Rear wall of a round, mains-fed projector. Datum: lens axis (x across, z up); y runs rearward from the tilt axis. Sizes in mm.
- Shell ends at y 41: lip radius 47, 1.2 deep, then a groove of radius 48, 1.6 wide.
- Points for 2.2 screws: a lug at (0, 41), face at y 38.4; two posts at x ±23.4, y 31, tops at z -29.5.
- Sockets behind the wall: HDMI (11, 30.8), USB (-18.5, 31.1), audio (-3.5, 30.1). Infrared window, 7 across: (26, 30.8).
- Snap-in mains inlet, 12 x 24, at (-32, 0); its barbs sit 2.3 behind its flange.
- Speaker, 20 x 30, at (32, 0).
- Cooling fins, 40 wide, z -41 to -22, end at y 37 and blow 1.3 l/s of warm air out. It must not turn back inside.
- Above the fins stands the lamp's aluminium carrier, a closed flat wall: 40 wide, z -22 to 19.1, rear face at y 37 too.
- Plug forces of some tens of newtons. UL 94 V-0.
- One a year.

The mains plug pushes and pulls on this wall, so it is held all round and screwed as well. A flange of 47.8 mm radius sits in the shell's groove. One screw passes through at the top, and two ears, 2.5 mm thick, reach forward onto the lower posts.

The wall is 2.2 mm thick, which suits the inlet's barbs at 2.3 mm. Each socket has its own opening; HDMI gets 15.4 x 6 mm.

Eleven upright slots, 2 mm wide, let the air out. A rim round them stands 1.2 mm inward and stops 0.2 mm from the fins and from the closed wall above them, so warm air leaves instead of turning back. A low frame locates the speaker behind four slots. The outer face also has two small blind holes and a shallow recess.

Flame-retardant ABS meets V-0. Printing it face down leaves rim, ears and speaker frame to rise from a flat plate, and one piece needs no mould. Only the flange needs support: it starts 1 mm above the bed and juts out 1 mm all round, and the groove leaves it just 0.4 mm of play.

The part in build123d (millimetres):

```python
"""Rear cap."""

import math
from build123d import *

CUT, KEEP = Mode.SUBTRACT, Mode.INTERSECT
UP = (Align.CENTER, Align.CENTER, Align.MIN)
SIDES = (-1, 1)
SHELL_R = 50
SHELL_T = 2
REAR = 41
LIP_T = 1.2
LIP_R = 47
BORE_R = SHELL_R - SHELL_T
CLEAR = 2.5
GRILLE_T = 2.2
GRILLE_PITCH = 3.6
GRILLE_SLOT = 1.6
DUCT_PLAY = 0.2
SINK_T = 3
SINK_Y = (2, 37)
SINK_Z = -19
FIN_H = 19
FIN_TIPS_Z = SINK_Z - SINK_T - FIN_H
BOARD_Z = 26
BOARD_T = 1.6
HDMI_X = 11
JACK_X = -3.5
USB_X = -18.5
EYE_X = 26
EYE_D = 7
CAP_SCREW_Z = 41
INLET_X, INLET_SIZE, SPEAKER_X, SPEAKER_SIZE, SPEAKER_SLOTS_X = -32, (12, 24), 32, (20, 30, 4.5), 30
EXHAUST_SLOTS, EXHAUST_W, EXHAUST_TOP, EXHAUST_R, RIM_T = 11, 2, 18.5, 41, 1.6
PIN_HOLE_D, PIN_HOLE_Z, RECESS_AT, RECESS = 1.4, 24.2, (-29, 19), (3, 5.5)
CAP_EAR_AT, CAP_EAR = (23.4, 31, -29.5), (5.6, 2.5)  # width and thickness; two screws tie the rear cap to the lower shell
CAP_Y = REAR - LIP_T - 1.4
BOARD_TOP = BOARD_Z + BOARD_T
PORT_Z = BOARD_TOP + 3.2


def span(half, middle=0):
    return middle - half, middle + half


def block(x, y, z, mode=Mode.ADD):
    """A box between the given limits."""
    with Locations((sum(x) / 2, sum(y) / 2, sum(z) / 2)):
        Box(abs(x[1] - x[0]), abs(y[1] - y[0]), abs(z[1] - z[0]), mode=mode)


def rod(d, start, end, mode=Mode.ADD):
    """A cylinder from point to point."""
    way = Vector(end) - Vector(start)
    with Locations(Plane(start, z_dir=way)):
        Cylinder(d / 2, way.length, align=UP, mode=mode)


def turned(profile, axis=Axis.Z, mode=Mode.ADD):
    """Revolves (radius, place along the axis) points about Z or Y."""
    with BuildSketch(Plane.XZ if axis == Axis.Z else Plane.XY) as section:
        with BuildLine():
            Polyline(*profile, close=True)
        make_face()
    revolve(section.sketch, axis, mode=mode)


def cap_ears():
    return [(s * CAP_EAR_AT[0], *CAP_EAR_AT[1:]) for s in SIDES]


def end_disc(face, inward):
    """The rear cap's blank: a face inside the shell's lip, and a flange in the groove behind it."""
    y = lambda depth: face + inward * depth
    turned([(0, y(0.4)), (LIP_R - 0.2, y(0.4)), (LIP_R - 0.2, y(LIP_T + 0.2)), (BORE_R - 0.2, y(LIP_T + 0.2)), (BORE_R - 0.2, y(0.4 + GRILLE_T)), (0, y(0.4 + GRILLE_T))], Axis.Y)


exhaust = (EXHAUST_SLOTS - 1) * GRILLE_PITCH + EXHAUST_W + 0.4, EXHAUST_TOP + 0.2 - FIN_TIPS_Z
with BuildPart() as cap:
    end_disc(REAR, -1)
    with BuildSketch(Plane.XZ.offset(-CAP_Y)):  # a rim meets the fins, so that no warm air turns back
        with Locations((0, (EXHAUST_TOP + 0.2 + FIN_TIPS_Z) / 2)):
            Rectangle(exhaust[0] + 2 * RIM_T, exhaust[1] + 2 * RIM_T)
            Rectangle(*exhaust, mode=CUT)
        Circle(LIP_R - 0.7, mode=KEEP)
    extrude(amount=CAP_Y - SINK_Y[1] - DUCT_PLAY)
    with BuildSketch(Plane.XZ.offset(-CAP_Y)):  # the speaker's seat
        with Locations((SPEAKER_X, 0)):
            RectangleRounded(SPEAKER_SIZE[0] + 2.7, SPEAKER_SIZE[1] + 2.7, 5.35)
            RectangleRounded(SPEAKER_SIZE[0] + 0.3, SPEAKER_SIZE[1] + 0.3, 4.15, mode=CUT)
    extrude(amount=2.5)
    for x, y, z in cap_ears():
        block(span(CAP_EAR[0] / 2, x), (y, CAP_Y), (z, z + CAP_EAR[1]))
        rod(CAP_EAR[0], (x, y, z), (x, y, z + CAP_EAR[1]))
        rod(CLEAR, (x, y, z), (x, y, z + CAP_EAR[1]), CUT)
    with BuildSketch(Plane.XZ.offset(-CAP_Y - GRILLE_T)):
        with Locations(RECESS_AT):
            SlotOverall(RECESS[1], RECESS[0], rotation=90)
        with Locations((HDMI_X, PIN_HOLE_Z), (USB_X, PIN_HOLE_Z)):
            Circle(PIN_HOLE_D / 2)
    extrude(amount=GRILLE_T / 2, mode=CUT)
    with BuildSketch(Plane.XZ.offset(-CAP_Y)):
        for k in range(EXHAUST_SLOTS):
            x = (k - (EXHAUST_SLOTS - 1) / 2) * GRILLE_PITCH
            low = -math.sqrt(EXHAUST_R ** 2 - x ** 2)
            with Locations((x, (low + EXHAUST_TOP) / 2)):
                SlotOverall(EXHAUST_TOP - low, EXHAUST_W, rotation=90)
        with Locations((SPEAKER_SLOTS_X, 0)):
            with GridLocations(GRILLE_PITCH, 0, 4, 1):
                SlotOverall(22, GRILLE_SLOT, rotation=90)
        with Locations((HDMI_X, PORT_Z)):
            RectangleRounded(15.4, 6, 1)
        with Locations((USB_X, PORT_Z + 0.3)):
            RectangleRounded(13.6, 6.2, 0.6)
        with Locations((JACK_X, PORT_Z - 0.7)):
            Circle(3.5)
        with Locations((EYE_X, PORT_Z)):
            Circle(EYE_D / 2 + 0.1)
        with Locations((0, CAP_SCREW_Z)):
            Circle(CLEAR / 2)
        with Locations((INLET_X, 0)):
            Rectangle(INLET_SIZE[0] + 0.3, INLET_SIZE[1] + 0.3)
    extrude(amount=-4, mode=CUT)

result = cap.part
```
